Job: keep daylight off eight optical detectors that look down at a taped line from under a robot's nose. 200 a year.

Heights are from the top face of the detectors' circuit board.
- Board: 14 × 77 mm, 1.6 mm thick, corners of 1 mm radius. Two open slots go through it 19 mm to the left, both 1 mm wide: one is 4 mm long, 2 mm ahead of the middle, the other 2.4 mm long, 3.2 mm behind it. Detector faces lie 3.6 mm down.
- Floor: 7.0 mm down at 8 mm behind the board's middle, 7.4 mm down at 8 mm ahead. Joints in the track step up by 1 mm and must pass.
- Two M2 screws, 2.9 mm behind the middle and 35 mm to each side, hang the board from spacers 4 mm across. Between board and spacers, 1 mm is free for this part.
- A pin header stands on the board, 1.8 mm behind the middle, from 18 mm to the right to 8 mm to the left. Keep it clear.
- Casters begin 44 mm to each side.

Light comes in mostly from the sides, so the board needs a dark wall all round that reaches as near to the floor as the joints allow. I print a frame in black PETG.

- Its wall surrounds the board with 0.25 mm of play. A thinner skirt, 0.9 mm thick, carries on down to 5.6 mm below the board's top, about 2 mm past the detector faces. That leaves 1.4 mm to the floor at the rear and 1.8 mm in front, so a 1 mm step passes.
- A 1 mm rim laps 0.7 mm over the board's edge and leaves the middle open for the header. That alone would leave the board's two slots bare: 6 mm² in all, through which daylight falls between two detectors. So a bar, 5 mm wide and as thick as the rim, crosses the opening 19 mm to the left. It lies on the board over both slots, 2 mm past them on each side, and is clear of the header, which ends 8 mm to the left.
- Two ears with 2.4 mm holes fill the free 1 mm, so the board's own screws clamp the frame.
- It is 82 mm long, 3 mm short of each caster.

The rim, bar and ears share one flat top face. Printed on that face, the frame needs no supports.

CAD program (FreeCAD, mm):

```python
"""Array shroud. A black frame that keeps daylight off the detectors; origin in its top face."""

import FreeCAD as App
import Part
from FreeCAD import Vector

SIDES = (1, -1)  # left, right
M2_CLEAR = 2.4
ARRAY_L = 77
ARRAY_W = 14
ARRAY_R = 1
ARRAY_SCREW = (-2.9, 35)
SHROUD_L, SHROUD_W, SHROUD_H, SHROUD_R = 82, 17.6, 4.2, 1.5
SHROUD_RIM_T, SHROUD_RIM, SHROUD_PLAY, SHROUD_EAR_D = 1, 0.7, 0.25, 5.4
SKIRT_T, SKIRT_H = 0.9, 2.4  # a thin skirt under the shroud ends 2.0 below the detectors, and 1.8 over the floor in front
SLOT_BAR_Y, SLOT_BAR_W = 19.05, 5  # a bar across the opening keeps daylight out of the board's two slots


def both(points):
    """Points of the left half, with their twins on the right."""
    return sorted({(x, s * y) for x, y in points for s in SIDES})


def rounded_box(w, l, r, top, h):
    """Box centred on the z axis, from top down by h, with rounded upright edges."""
    box = Part.makeBox(w, l, h, Vector(-w / 2, -l / 2, top - h))
    return box.makeFillet(r, [e for e in box.Edges if e.BoundBox.ZLength > h / 2])


def ear(x, y):
    """Ear round a screw, running out into the end of the frame."""
    r = SHROUD_EAR_D / 2
    s = 1 if y > 0 else -1
    a, b = Vector(x - r, y, 0), Vector(x + r, y, 0)
    c, d = Vector(x + r, y + s * SHROUD_EAR_D, 0), Vector(x - r, y + s * SHROUD_EAR_D, 0)
    wire = Part.Wire([
        Part.Arc(a, Vector(x, y - s * r, 0), b).toShape(),
        Part.LineSegment(b, c).toShape(),
        Part.LineSegment(c, d).toShape(),
        Part.LineSegment(d, a).toShape(),
    ])
    return Part.Face(wire).extrude(Vector(0, 0, -SHROUD_RIM_T))


ARRAY_SCREWS = both([ARRAY_SCREW])

width, length = ARRAY_W + 2 * SHROUD_PLAY, ARRAY_L + 2 * SHROUD_PLAY

# frame and skirt, hollow below the rim
shroud = rounded_box(SHROUD_W, SHROUD_L, SHROUD_R, 0, SHROUD_H)
skirt = rounded_box(width + 2 * SKIRT_T, length + 2 * SKIRT_T, ARRAY_R + SKIRT_T, -SHROUD_H, SKIRT_H)
cavity = rounded_box(width, length, ARRAY_R, -SHROUD_RIM_T, SHROUD_H + SKIRT_H - SHROUD_RIM_T)
shroud = shroud.fuse(skirt).cut(cavity)

# opening in the rim, less the bar and the ears
opening = rounded_box(ARRAY_W - 2 * SHROUD_RIM, ARRAY_L - 2 * SHROUD_RIM, ARRAY_R, 0, SHROUD_RIM_T)
opening = opening.cut(Part.makeBox(ARRAY_W, SLOT_BAR_W, SHROUD_RIM_T,
                                   Vector(-ARRAY_W / 2, SLOT_BAR_Y - SLOT_BAR_W / 2, -SHROUD_RIM_T)))
for x, y in ARRAY_SCREWS:  # ears that the screws clamp between board and spacers
    opening = opening.cut(ear(x, y))
shroud = shroud.cut(opening)

for x, y in ARRAY_SCREWS:
    shroud = shroud.cut(Part.makeCylinder(M2_CLEAR / 2, SHROUD_RIM_T, Vector(x, y, -SHROUD_RIM_T)))

result = shroud.removeSplitter()
Part.show(result)
```
